Coils of 0.29 mm enamelled wire are needle-wound round the 12 teeth of a servo motor's stator, and at the stack's front end this part keeps them off the iron and in shape, at about 120 °C. From the stack's end face and axis, the teeth are 2.1 mm wide, every 30° from 15°, round a 19.8 mm bore, with slots open by 1.6 mm and reaching out to radius 16.5 mm; each coil fills radius 11.3 to 16.1 mm and rises to 3.5 mm, two locating holes of 1 mm lie at radius 16.9 mm at 195° and 315°, and a 1.5 mm pin slides past at 75° in a notch 1.6 mm wide; it stands parallel to the 90° line, with its tip 16.9 mm out along that line. A film of 0.125 mm lines each slot and reaches 1.5 mm past the end face. The housing's bore is 35.6 mm, screw heads begin 4.6 mm ahead, and 50,000 are needed a year.

Heat and live wire call for a flame-retardant, glass-filled plastic, and the twelve-slotted shape for a mould: PBT-GF30 V0.

A plate 1.5 mm thick repeats the stack's slots and puts 1.5 mm between wire and iron over the end face. In the slots the film parts them; it ends level with the plate, so the way round its end to the iron is 1.5 mm too. Cheeks on the tooth tips, 3.2 mm high, and an outer rim, 3.6 mm high and 0.9 mm thick, keep the coil from sliding in toward the rotor or out to the housing.

One peg is round. The other is a diamond, 0.96 mm across but 0.82 mm along the line between the two, so it stops rotation yet allows 0.09 mm each way in their distance. The rim is 35.2 mm across, which leaves 0.2 mm to the housing. A gate scar could touch there, so the gate lies on a flat, 0.45 mm clear of the bore. At 75° a 2.4 mm notch leads the pin in.

The model, in build123d:

```python
"""End insulator. At the front; its notch is the lead-in for the spring pin."""

import math
from build123d import *

LEAD_IN = 0.3
FRONT_BORE = 35.6
STATOR_SEAT = 36
SPRING_PIN_L = 4
SPRING_PIN_TIP = 16.9
TEETH = 12
SLOT_ANGLE = 360 / TEETH
STATOR_BORE = 19.8
TOOTH_W, TOOTH_ROOT = 2.1, 11
SLOT_MOUTH, SLOT_NECK, SLOT_FLOOR, SLOT_R = 1.6, 10.6, 16.5, 0.9
KEYED_TOOTH, STATOR_NOTCH_W, NOTCH_FOOT_R, TOOTH_BACK_R = 75, 1.6, 0.2, 16.9
INSULATOR_PEGS, INSULATOR_PEG_HOLE, INSULATOR_PEG_L = [KEYED_TOOTH + a for a in (-120, 120)], 1, 1.5
DIAMOND_W, DIAMOND_T, DIAMOND_R = 0.96, 0.82, 0.38  # the second peg only clocks, and takes up 0.1 each way in the pegs' distance
INSULATOR_D, INSULATOR_BORE, INSULATOR_T = 35.2, 20.1, 1.5
RIM_BORE = 33.4
FRONT_RIM_H = 3.6
RIM_TAPER = 0.05
CHEEK_D = 22.5
CHEEK_H = 3.2
FRONT_GATE_ROOM = 0.45
GATE_FLAT_W = 5.8
FRONT_GATE_FLAT = FRONT_BORE / 2 - FRONT_GATE_ROOM


def polar(radius, angle):
    return radius * math.cos(math.radians(angle)), radius * math.sin(math.radians(angle))


def slope(angle):
    return math.tan(math.radians(angle))


def level(z):
    return Plane.XY.offset(z)


def half_section(*points):
    """(radius, z) corners of a round piece."""
    with BuildSketch(Plane.XZ) as section:
        Polygon(*points, align=None)
    return section.sketch


def pads(z, length, width, radius, centres=((0, 0),)):
    with BuildSketch(level(z)) as sketch:
        with Locations(*centres):
            RectangleRounded(length, width, radius)
    return sketch.sketch


def drafted(sketch, depth, angle, end_r=0):
    """Prisms on a sketch's faces, which narrow by the draft angle toward their far ends; end_r rounds those."""
    prisms = []
    for face in sketch.faces():
        way = face.normal_at() * depth
        prism = Solid.extrude(face, way)
        sides = [side for side in prism.faces() if abs(side.normal_at().dot(way.normalized())) < 0.5]
        prism = prism.draft(sides, Plane(face.center(), z_dir=way), angle)
        prisms.append(prism.fillet(end_r, prism.faces().sort_by(Axis(face.center(), way))[-1].edges()) if end_r else prism)
    return prisms


SPRING_PIN_X = polar(STATOR_SEAT / 2, KEYED_TOOTH)[0]


def tooth_side(x):
    """Half the slot's width at x along the slot's middle."""
    return x * slope(SLOT_ANGLE / 2) - TOOTH_W / 2 / math.cos(math.radians(SLOT_ANGLE / 2))


def slot_corners(mouth=STATOR_BORE / 2 - 0.6):
    """One slot along x, from its mouth; (x, y) or (x, y, radius)."""
    side = [(mouth, SLOT_MOUTH / 2), (SLOT_NECK, SLOT_MOUTH / 2), (TOOTH_ROOT, tooth_side(TOOTH_ROOT)), (SLOT_FLOOR, tooth_side(SLOT_FLOOR), SLOT_R)]
    return [(x, -y, *r) for x, y, *r in side] + side[::-1]


def slotted_ring(outer, bore, z=0):
    with BuildSketch() as slot:
        Polygon(*[corner[:2] for corner in slot_corners()], align=None)
        fillet(slot.vertices().group_by(Axis.X)[-1], SLOT_R)
    with BuildSketch(level(z)) as ring:
        Circle(outer / 2)
        Circle(bore / 2, mode=Mode.SUBTRACT)
        with PolarLocations(0, TEETH):
            add(slot.sketch, mode=Mode.SUBTRACT)
    return ring.sketch


def behind_teeth(angles):
    return [polar(TOOTH_BACK_R, angle) for angle in angles]


def stator_notch(play=0):
    """The way of the spring pin, along the back of one tooth."""
    return pads(0, STATOR_NOTCH_W + 2 * play, SPRING_PIN_L, NOTCH_FOOT_R, [(SPRING_PIN_X, SPRING_PIN_TIP - 0.1 + SPRING_PIN_L / 2)])


def insulator_pegs():
    """A round peg, and a diamond peg that is slim along the line between the two."""
    first, second = behind_teeth(INSULATOR_PEGS)
    along, across = DIAMOND_T / 2 - DIAMOND_R, DIAMOND_W / 2 - DIAMOND_R
    with BuildSketch() as pegs:
        with Locations(Location(second, sum(INSULATOR_PEGS) / 2 + 90)):
            Polygon((along, 0), (0, across), (-along, 0), (0, -across), align=None)
        offset(amount=DIAMOND_R)
        with Locations(first):
            Circle(INSULATOR_PEG_HOLE / 2 - 0.02)
    return pegs.sketch


def insulator(diameter, way, flat, turn, *rim):
    """Covers an end of the stack, on two pegs; each coil lies between a cheek and the rim, whose top has these corners. It rises from the stack along way.
    Behind the slot at turn, the rim runs straight past the gate's flat."""
    def section(*corners):
        return half_section(*[(r, way * z) for r, z in corners])

    top = rim[-1][1]
    foot, crest = (flat, INSULATOR_T), (flat - RIM_TAPER, top)
    straight = section((SLOT_FLOOR, INSULATOR_T), foot, crest, (SLOT_FLOOR + RIM_TAPER, top))
    relief = section((flat, 0), (diameter, 0), (diameter, top), crest, foot)
    with BuildPart() as end:
        extrude(slotted_ring(diameter, INSULATOR_BORE), way * INSULATOR_T)
        extrude(slotted_ring(CHEEK_D, INSULATOR_BORE, way * INSULATOR_T), way * (CHEEK_H - INSULATOR_T))
        revolve(section((RIM_BORE / 2, INSULATOR_T), (diameter / 2, INSULATOR_T), *rim), Axis.Z)
        extrude(straight.rotate(Axis.Z, turn), GATE_FLAT_W / 2, both=True)
        extrude(relief.rotate(Axis.Z, turn), GATE_FLAT_W, both=True, mode=Mode.SUBTRACT)
        add(drafted(insulator_pegs(), -way * INSULATOR_PEG_L, 0.5, LEAD_IN))
    return end.part


with BuildPart() as end:
    add(insulator(INSULATOR_D, -1, FRONT_GATE_FLAT, 0, (INSULATOR_D / 2 - RIM_TAPER, FRONT_RIM_H), (RIM_BORE / 2 + RIM_TAPER, FRONT_RIM_H)))
    extrude(stator_notch(0.4), -FRONT_RIM_H, mode=Mode.SUBTRACT)

result = end.part
```
